In several places our school robot stacks three beams on one pin, and pupils add them one at a time. Design that pin.

Every beam is 7.8 mm thick on an 8 mm pitch, with a 4.9 mm hole counterbored 6.2 x 0.8 mm at both faces. From the plane between the first and second beam, the first fills 0.1 to 7.9 mm on one side. The second fills 0.1 to 7.9 mm on the other side, and the third 8.1 to 15.9 mm.

The second beam has to stay put until the third is on. Nothing may stand out beyond the outer faces. The worst place is under the gripper, where a stalled servo (0.176 N m) is held by two pins 8 mm apart: 22 N across each. Thumbs do the pushing, 15 N at most. 60,000 a year.

A collar 5.9 mm across sits in the counterbores at the first seam and sets the depth. From that seam one end runs 7.9 mm and the other 15.9 mm, flush with the outer faces. Both ends are split and have lips of 5.5 mm that catch in the far counterbores.

No lip can hold the middle beam, because the third has to pass. Instead a band of 4.98 mm grips the 4.9 mm hole at its middle, 4 mm from the first seam. A solid band would be too sensitive to moulding tolerance, so a window 5.4 mm long behind it lets it give.

I place the slits and windows so that both seams fall on closed rings. At the second seam about 10 mm2 remains, and 22 N gives 2 MPa in shear.

Acetal is springy and slides well. The pin is moulded lying along the parting line, with core pins from both ends for its 3 mm bore.

The part in FreeCAD (millimetres):

```python
"""Long pin. One hole's length above its collar and two below. A friction band holds the middle piece until the last one shuts it in."""

import FreeCAD as App
import Part
from FreeCAD import Vector
import math

P = 8
GAP = 0.1  # every face stands back so far from the grid
PIN_D, PIN_BORE, COLLAR_D, COLLAR_H = 4.8, 3.0, 5.9, 0.8
LIP_D, LIP_NOSE, LIP_LAND, LIP_BACK = 5.5, 0.4, 0.1, 0.35  # both sides are ramps of 45 degrees: a pin goes in and comes out with 10 N at most
SLIT_W = 1.0
SLIT_L = 6.5
PIN_WINDOW, PIN_TIP = 2.4, 1.6  # behind the tip the slit widens, so that each half is a slender spring
BAND_D, BAND_W, BAND_WINDOW = 4.98, 1.5, 5.4  # the long pin's friction band, which a window lets give
DRAFT = 0.55


def turned(*profile):
    """A solid of revolution about z from (radius, z) corners."""
    points = [Vector(r, 0, z) for r, z in profile]
    face = Part.Face(Part.makePolygon(points + points[:1]))
    return face.revolve(Vector(0, 0, 0), Vector(0, 0, 1), 360)


def post(d, root, tip, angle=DRAFT):
    """A round boss or core pin along z, d across at its root."""
    return turned((0, root), (d / 2, root), (d / 2 - abs(tip - root) * math.tan(math.radians(angle)), tip), (0, tip))


def pin_window(start, end):
    """Through a pin along y, between two heights."""
    box = Part.makeBox(PIN_WINDOW, 2 * P, end - start, Vector(-PIN_WINDOW / 2, -P, start))
    return box.makeFillet(0.4, [e for e in box.Edges if abs(e.Length - 2 * P) < 1e-6])


def pin_end(holes=1, slit=SLIT_L):
    """The slit end of a pin from the middle of its collar along z. Each half has a crescent lip, which passes the hole as the slit closes."""
    r, lip, tip = PIN_D / 2, (LIP_D - PIN_D) / 2, holes * P - GAP
    crest = tip - LIP_NOSE - LIP_LAND
    end = turned((0, 0), (COLLAR_D / 2, 0), (COLLAR_D / 2, COLLAR_H), (r, COLLAR_H), (r, tip), (0, tip))
    crescent = turned((0, crest - 2 * LIP_BACK), (r - 2 * lip, crest - 2 * LIP_BACK), (r, crest), (r, crest + LIP_LAND), (r - lip - 0.05, tip), (0, tip))
    end = end.fuse([crescent.translated(Vector(x, 0, 0)) for x in (-lip, lip)]).removeSplitter()
    end = end.cut(post(PIN_BORE, 0, tip, -DRAFT * (holes > 1)))
    slot = Part.makeBox(SLIT_W, 2 * P, 2 * PIN_TIP + 1, Vector(-SLIT_W / 2, -P, tip - 2 * PIN_TIP))
    return end.cut([slot, pin_window(tip - slit, tip - PIN_TIP)]).removeSplitter()


pin = pin_end().fuse(pin_end(2).mirror(Vector(0, 0, 0), Vector(0, 0, 1))).removeSplitter()

band = turned((PIN_D / 2 - 0.1, -BAND_W), (BAND_D / 2, -BAND_W / 2), (BAND_D / 2, BAND_W / 2), (PIN_D / 2 - 0.1, BAND_W))
pin = pin.fuse(band.translated(Vector(0, 0, -P / 2))).removeSplitter()
pin = pin.cut(pin_window(-P / 2 - BAND_WINDOW / 2, -P / 2 + BAND_WINDOW / 2)).removeSplitter()

result = pin
Part.show(result)
```
